A flight controller board carries a gyro that must not feel the rotors. Four mounts hold the board to the airframe; design the soft part of the mount.

- Board: 1 mm thick, with 3.6 mm holes, about 10 g with its wires.
- Each hole takes a brass eyelet: shank 2.5 mm across and 2 mm long, head 4 mm across. A screw clamps the eyelet against a boss of 3.6 mm, so the space between head and boss is always 2 mm.
- The board hangs level in the middle of that space and touches neither eyelet nor boss.
- Disturbance: 75 to 95 Hz from the rotors, 470 to 600 Hz from the motors.
- 0 to 40 °C, with the same softness throughout.
- Fitted by hand, with no adhesive.
- Yearly need: 240,000.

Silicone keeps its softness from 0 to 40 °C, and it stretches enough to be buttoned through the board's hole. That makes the part a grommet, pressed in a mould that parts in its groove; the lips strip out.

The groove is 3.6 mm across and 1 mm wide, to fit the hole and the board. The bore is 2.5 mm, to fit the eyelet. Between them lies a 0.55 mm wall of rubber that keeps metal off the board sideways.

The lips are 4.6 mm across, so they overlap the hole's edge by 0.5 mm all round. Each is 0.65 mm thick when free, which makes the grommet 2.3 mm high. The eyelet closes it to 2 mm, which squeezes the rubber around the eyelet by 0.3 mm, or 13%. That takes out rattle without making the rubber hard, and it doesn't depend on how tight the screw is. Equal lips put the board in the middle. The grommet quiets the motors but not the rotors. Its silicone is a soft one of 20 Shore A, with a modulus of about 0.7 MPa; at 50 Shore A, with about 2.5 MPa, the board would resonate with the motors. Even in the soft one, the pressed side of the wall alone has a sideways stiffness of about 0.7 × 3.05 × 1 / 0.55 = 3.9 N/mm. The squeeze keeps the rest of the wall against the hole too, which can double that, so 10 g on four such mounts has its natural frequency at 200 to 280 Hz. A fifth to a half of the motors' 470 Hz gets through, but the rotors' 75 to 95 Hz arrives 8 to 30% stronger. To isolate at 75 Hz, the natural frequency would have to lie below 53 Hz, which takes 0.28 N/mm per mount, and this wall is at least 14 times too stiff. A mount that soft would use up the whole 0.55 mm at 0.28 × 0.55 / 0.0025 = 62 m/s², or 6 g, and a hard landing gives more. A wall softened by less would only bring the resonance down toward the rotors. So the wall stays plain, and the flight board's designer is asked to take the rotors out of the gyro's signal, by a second-order low-pass filter set to 40 Hz. It passes 1 / √(1 + (75 / 40)⁴) = 27% of the 75 Hz, which makes about 30% with what the mount adds. How much is left in flight has to be measured.

The gyro itself still feels the rotors, so the mount misses that need. The lead engineer has to choose between accepting the filter and making room for a softer mount, with wider holes in the board and longer eyelets.

The model, in build123d:

```python
"""Damper. A grommet whose two lips hold the flight board; drawn free, the lips are squeezed to the eyelet's length."""

from build123d import *

BOARD_T = 1
BOARD_HOLE = 3.6
EYELET_D = 2.5
DAMPER_D, DAMPER_LIP = 4.6, 0.65  # in silicone of 20 Shore A; on a harder one the board resonates with the motors

with BuildPart() as part:
    with Locations((0, 0, BOARD_T / 2)):
        Cylinder(DAMPER_D / 2, BOARD_T + 2 * DAMPER_LIP)
        Cylinder(DAMPER_D, BOARD_T, mode=Mode.SUBTRACT)
        Cylinder(BOARD_HOLE / 2, BOARD_T)
        Hole(EYELET_D / 2)

result = part.part
```
